Anyone must be able to stop the mower with a slap on this button. Datum: the middle of its hinge line, y backward, z up.

- The chassis roof lies at z = -7. Two posts on it, 3.6 mm thick, stand at x = ±35.5 with open slots 4.3 mm wide for the hinge. The control panel closes the slots from above. Four screw bosses, 6.5 mm across, stand 6 mm high on the roof at (±24, 23) and (±17, -63), and a rubber gasket up to 1.5 mm thick lies across it from y = -34 to -15.
- The panel covers everything up to y = 9. Its underside is at z = 8 or higher, but its rear wall, from y = 6.5 to 9, hangs down to z = 4, and two posts, 9.4 mm across at (±30, -27), and a block of 21 × 8.5 mm at (0, -23) reach down from it to the roof.
- The body's opening is about 103 mm wide at y = 12 and ends at y = 60.
- Two switches under the roof, at x = ±17, y = -50, each need a magnet 5 mm across and 2 mm thick on the roof while the mower runs. It must rise by at least 4 mm to stop the motors.
- A spring 13.4 mm across stands on the roof at y = 38. It gives 3.4 N at a length of 27 mm.

Design for 100 N at y = 38, in sun and rain. 50,000 a year.

The switches lie ahead of the hinge and the hand presses behind it, so the button becomes a rocker. Pressing it by 6.5° lifts the magnets by 50 × sin 6.5° = 5.7 mm. At rest, pads round the magnets stand on the roof and end the return.

ASA suits a visible part in the sun, and moulding joins cap, arms and trunnions in one piece. The cap is a hollow half oval, about 98 mm wide and 44 mm deep, with a top 2.5 mm thick. It stands out far enough to be hit without looking.

Four arms, 3.6 mm wide, run forward under the panel. The outer two reach the 3.9 mm trunnions and the inner two the magnets, and a bar ties them at the hinge.

A hollow stem inside the spring meets the roof at the end of the stroke. It carries most of the 100 N slap, at a mean of about 2 MPa and more at its rear edge, which lands first, and so spares the trunnions.

The part in build123d (millimetres):

```python
"""Stop button. The brief's datum, the middle of the hinge line, lies at y = 165, z = 207 here."""

import math
from build123d import *

STOP_Y, STOP_Z, STOP_SWING = 165, 207, 6.5  # hinge of the STOP button
SKIN = 2.5
STOP_FRONT_Y, STOP_BASE, STOP_BASE_Z = 177, (50, 56), 222.5  # half axes about the hinge line
STOP_CAP_Y, STOP_CAP, STOP_CAP_Z = 183.5, (44, 49.5), 229.5
STOP_ARM_X, STOP_ARM, STOP_PIN_D, STOP_POST_X, STOP_STEM_Y = 31.2, (3.6, 6.8), 4, 35.5, 203
STOP_MAGNET, STOP_MAGNETS = (5, 2), [(s * 17, 115) for s in (1, -1)]  # ahead of the hinge, south pole down
ROOF_Z = 200
GLUE_GAP = 0.1
UP = (Align.CENTER, Align.CENTER, Align.MIN)


def slope(degrees):
    return math.tan(math.radians(degrees))


def post(d, z0, z1, draft=0.75, mode=Mode.ADD):
    """A round boss or hole, d across at z0 and narrowing by its draft toward z1."""
    far = d - 2 * abs(z1 - z0) * slope(draft)
    low, high = (d, far) if z1 > z0 else (far, d)
    with Locations((0, 0, min(z0, z1))):
        if draft:
            Cone(low / 2, high / 2, abs(z1 - z0), align=UP, mode=mode)
        else:
            Cylinder(d / 2, abs(z1 - z0), align=UP, mode=mode)


def hole(d, z0, z1, draft=0.0):
    post(d, z0, z1, draft, Mode.SUBTRACT)


def lead_in(d, z, way, size=0.5):
    """The chamfer at the mouth of a bore that runs from z in the direction way."""
    hole(d + 2 * size, z, z + way * size, 45)


def prism(sketch, z0, z1, draft=1.0):
    """The sketch at z0, narrowing by its draft toward z1."""
    solid = extrude(sketch, amount=abs(z1 - z0), dir=(0, 0, 1), taper=draft, mode=Mode.PRIVATE)
    return Pos(0, 0, z0) * (solid if z1 > z0 else solid.mirror(Plane.XY))


def oblong(w, h, r=0.0, at=(0, 0), turn=0.0):
    with BuildSketch() as shape:
        with Locations(at):
            RectangleRounded(w, h, r, rotation=turn) if r else Rectangle(w, h, rotation=turn)
    return shape.sketch


def across(sketch, x0=-10, x1=200):
    """A sketch in y and z, drawn out along X."""
    return extrude(Plane.YZ.offset(x0) * sketch, amount=x1 - x0, dir=(1, 0, 0), mode=Mode.PRIVATE)


STOP_STEM_Z = ROOF_Z + (STOP_STEM_Y + 4.5 - STOP_Y) * math.sin(math.radians(STOP_SWING))


def stop_outline(axes, front, inset=0.0):
    with BuildSketch() as shape:
        with Locations((0, STOP_Y)):
            Ellipse(axes[0] - inset, axes[1] - inset)
        with Locations((0, front + inset)):
            Rectangle(200, 200, align=(Align.CENTER, Align.MAX), mode=Mode.SUBTRACT)
        fillet(shape.vertices().group_by(Axis.Y)[0], max(5.5 - inset, 1))
    return shape.sketch


def step(axes, front, inset, z0, z1, lean):
    return loft([Pos(0, 0, z0) * stop_outline(axes, front, inset), Pos(0, 0, z1) * stop_outline(axes, front, inset + lean)], ruled=True, mode=Mode.PRIVATE)

def bar(x, y0, y1, wider=0.0):
    return oblong(STOP_ARM[0] + wider, y1 - y0, 0, (x, (y0 + y1) / 2))

(magnet_x, tip), (magnet_d, magnet_t) = STOP_MAGNETS[0], STOP_MAGNET
high, arms = STOP_Z + STOP_PIN_D / 2, [s * x for x in (STOP_ARM_X, magnet_x) for s in (1, -1)]
low = high - STOP_ARM[1]
with BuildSketch() as ladder:  # four arms and the bar between the trunnions
    add([bar(x, tip if abs(x) == magnet_x else STOP_Y, STOP_CAP_Y) for x in arms])
    add(oblong(2 * STOP_ARM_X + STOP_ARM[0], STOP_PIN_D + 0.6, 0, (0, STOP_Y)))
with BuildSketch() as side:  # they taper toward the magnets, and their heels stay well clear of the roof
    Polygon((tip, low), (STOP_Y + 4, low), (STOP_CAP_Y, STOP_Z - 2), (STOP_CAP_Y, high), (STOP_Y - 3, high), (STOP_Y - 9, high + 3), (tip, STOP_Z + 0.4), align=None)
with BuildPart() as lever:
    add([prism(ladder.sketch, STOP_Z, z) for z in (high + 4, low - 1)])
    add(across(side.sketch, -50, 50), mode=Mode.INTERSECT)
    with Locations(*STOP_MAGNETS):  # pads that end the return, each with its magnet over a switch; a press lifts them away
        post(magnet_d + 4, STOP_Z, ROOF_Z, 1)
        hole(magnet_d + GLUE_GAP, ROOF_Z, ROOF_Z + magnet_t)
        lead_in(magnet_d + GLUE_GAP, ROOF_Z, 1, 0.3)
        hole(magnet_d - 1, ROOF_Z + magnet_t, STOP_Z - 2, 2)
    with Locations(*[(s * STOP_POST_X, STOP_Y, STOP_Z) for s in (1, -1)]):
        Cylinder(STOP_PIN_D / 2 - 0.05, 7, rotation=(0, 90, 0))
with BuildPart() as button:
    add(step(STOP_BASE, STOP_FRONT_Y, 0, STOP_Z, STOP_BASE_Z, 0.4))
    fillet(button.edges().group_by(Axis.Z)[-1], 2.5)
    add(step(STOP_CAP, STOP_CAP_Y, -1, STOP_BASE_Z - 1, STOP_CAP_Z, 2.6))
    fillet(button.edges().group_by(Axis.Z)[-1], 2.2)
    fillet(button.faces().filter_by(Plane.XY).group_by(Axis.Z)[-2][0].inner_wires()[0].edges(), 2.2)
    add(step(STOP_BASE, STOP_FRONT_Y, 2.2, STOP_Z, STOP_BASE_Z - SKIN, 0.4), mode=Mode.SUBTRACT)
    add(step(STOP_CAP, STOP_CAP_Y, 1, STOP_BASE_Z - SKIN - 1, STOP_CAP_Z - SKIN, 2.4), mode=Mode.SUBTRACT)
    with Locations((0, STOP_STEM_Y)):  # the stem guides the spring and ends the stroke
        post(10, STOP_CAP_Z - 1, STOP_STEM_Z, 1)
        hole(5.2, STOP_STEM_Z, STOP_CAP_Z - SKIN, 0.75)
    add([prism(bar(x, STOP_FRONT_Y + 1, STOP_CAP_Y + 0.5, 0.4), STOP_BASE_Z - 1.5, STOP_Z, 0.75) for x in arms])
    add(lever.part)

result = button.part
```
